- For the fingers: turns the menu encoder beside a small display on a laboratory instrument, and presses its push button. The shaft then moves in with the knob.
- Datum: the back of the display's front plate, on the encoder's axis. The plate is 1.5 mm thick.
- Shaft: 6 mm across, ending 10.5 mm above the datum. A flat, 2.5 mm from the axis, runs from 4 mm up to the end.
- A fixed collar, 12 mm across, surrounds the shaft up to 3 mm above the datum. The knob must not rub on it.
- The plate's edge is 13 mm from the axis and the picture begins 15 mm away, so the knob may be up to 26 mm across.
- It must come off for service and must not slip on the shaft.
- Wet gloves and cleaning alcohol. 250 a year.

A round part in this number is turned from bar. Aluminium 6061-T6 stands wet gloves and alcohol, and holds a small thread well.

At 18 mm across, the knob is easy to grip and stays 6 mm clear of the picture. It is 10 mm high, with a 1 mm chamfer at the top edge.

The blind bore is 6.1 mm wide and 7.5 mm deep, so the top stays closed. The encoder's button usually travels about 0.5 mm, so the knob is fixed with its base 1 mm above the collar, set by a 1 mm feeler gauge. The bore then ends 11.5 mm above the datum and clears the shaft's end by 1 mm.

An M3 set screw enters from the side, 4 mm above the base. That is 8 mm above the datum, well within the length of the shaft's flat. A 5 mm screw bearing on the flat ends 1.5 mm below the knob's surface, so fingers don't feel it. It stops slip, and one turn of a key frees the knob.

The part in CadQuery (millimetres):

```python
"""Knob. z = 0 is its base, which sits 4 mm above the brief's datum."""

import cadquery as cq

KNOB_PROFILE = [(3.05, 0), (9, 0), (9, 9), (8, 10), (0, 10), (0, 7.5), (3.05, 7.5)]

knob = cq.Workplane("XZ").polyline(KNOB_PROFILE).close().revolve(360, (0, 0, 0), (0, 1, 0))
hole = cq.Workplane("XZ", origin=(0, 9, 4)).circle(3 / 2).extrude(8)

result = knob.cut(hole)
```
